The top of this wooden toy cube lifts off, and a bead maze of two bent wires stands on it. The lid drops into a recess 120 x 128 mm and 9 mm deep, and should finish flush. At its corners, the floor curves up into the long sides at 3 mm radius. Ledges carry it: 3 mm wide along the long sides, 4 mm along the short ones.

From the lid's centre, the wires' feet stand at (±41, ±41) mm. Round each is a plastic collar with a 6.8 mm shank, 8 mm long, a 14 mm flange on top and a 0.5 mm fillet between them. Underneath, a 9 mm washer takes any pull on the foot, up to 90 N. Two wooden bars, 18 x 108 mm, are glued below, each under a pair of feet.

A toddler must be able to put it back. Damp rooms. 20,000 a year.

Flush in a 9 mm recess means 9 mm plywood, which also stays flat in damp better than a solid board. It is routed to 119 x 127 mm. The 1 mm of play lets a child drop it in, and it still covers at least 2 mm of the long ledges and 3 mm of the short ones when pushed to one side. Corners of 10 mm radius clear the curves in the recess, and the edges are rounded 1 mm.

Four 7 mm holes take the collars with a 0.1 mm glue line all round. Each is countersunk 0.5 mm at the top, so that the collar's fillet doesn't hold its flange off the wood. The washer bears on the ring between 7 and 9 mm, 25 mm², so a 90 N pull presses the plywood with 3.6 MPa.

Paint goes on with the glue faces masked.

The part in CadQuery (millimetres):

```python
"""Lid."""

import cadquery as cq

CUBE = 150
END_T = 15
EDGE_R = 1
RAIL_L = CUBE - 2 * END_T
LID_T, LID_R, LID_PLAY = 9, 10, 1
END_LEDGE = 4
LID_W, LID_L = RAIL_L - LID_PLAY, RAIL_L + 2 * END_LEDGE - LID_PLAY
FOOT = 41
COLLAR_HOLE = 7
COLLAR_ROOT = 0.5


def corners(half):
    return [(-half, -half), (half, -half), (half, half), (-half, half)]


lid = (
    cq.Workplane("XY")
    .box(LID_W, LID_L, LID_T, centered=(True, True, False))
    .edges("|Z")
    .fillet(LID_R)
    .faces("<Z or >Z")
    .edges()
    .fillet(EDGE_R)
    .faces(">Z")
    .workplane(origin=(0, 0, LID_T))
    .pushPoints(corners(FOOT))
    .cskHole(COLLAR_HOLE, COLLAR_HOLE + 2 * COLLAR_ROOT, 90)
)

result = lid
```
